Rain and dust must stay out of a robot body where its largest lid, 282 x 442 mm, closes a 250 x 410 mm opening in a flat metal deck; this part fills the joint. Twelve M4 screws pass through it, at (±133.5, ±61), (±133.5, ±182) and (±61, ±213) from the centre, into threads that run right through the deck. The lid is a 3 mm sheet, its screws are tightened to only 0.3 N m, and it settles 2 mm above the deck. It is opened often, and 40 are needed a year.

With such a light screw torque the seal has to be soft, so it is closed-cell foam sheet. It is 3 mm thick when free, and the 2 mm gap squeezes it by a third.

The frame is cut in one piece by laser, without joints at the corners. It is 280 x 440 mm outside, 1 mm inside the lid's edge all round, so that it does not show or catch. Its inner edge follows the opening. That gives a band 15 mm wide with the screws near its middle.

The screw threads are open to the inside, so each screw is a possible leak. The holes are therefore 3.5 mm for a 4 mm screw: the foam grips the thread, and it also keeps the screws in place while the lid is handled. At 40 a year a cutting die is not worth buying.

The model, in CadQuery:

```python
"""Centre seal."""

import cadquery as cq

SEAL_T = 3
SEAL_HOLE = 3.5
LID_R, LID_LAP, OPENING_R = 6, 16, 5
CENTRE_LID = (282, 442)
CENTRE_SCREWS = [(a * x, b * y) for x, y in ((133.5, 61), (133.5, 182), (61, 213)) for a in (-1, 1) for b in (-1, 1)]
size = CENTRE_LID
screws = CENTRE_SCREWS

opening = (
    cq.Workplane("XY")
    .rect(size[0] - 2 * LID_LAP, size[1] - 2 * LID_LAP)
    .extrude(SEAL_T)
    .edges("|Z")
    .fillet(OPENING_R)
)
holes = cq.Workplane("XY").pushPoints(screws).circle(SEAL_HOLE / 2).extrude(SEAL_T)

seal = (
    cq.Workplane("XY")
    .rect(size[0] - 2, size[1] - 2)
    .extrude(SEAL_T)
    .edges("|Z")
    .fillet(LID_R - 1)
    .cut(opening)
    .cut(holes)
)

result = seal
```
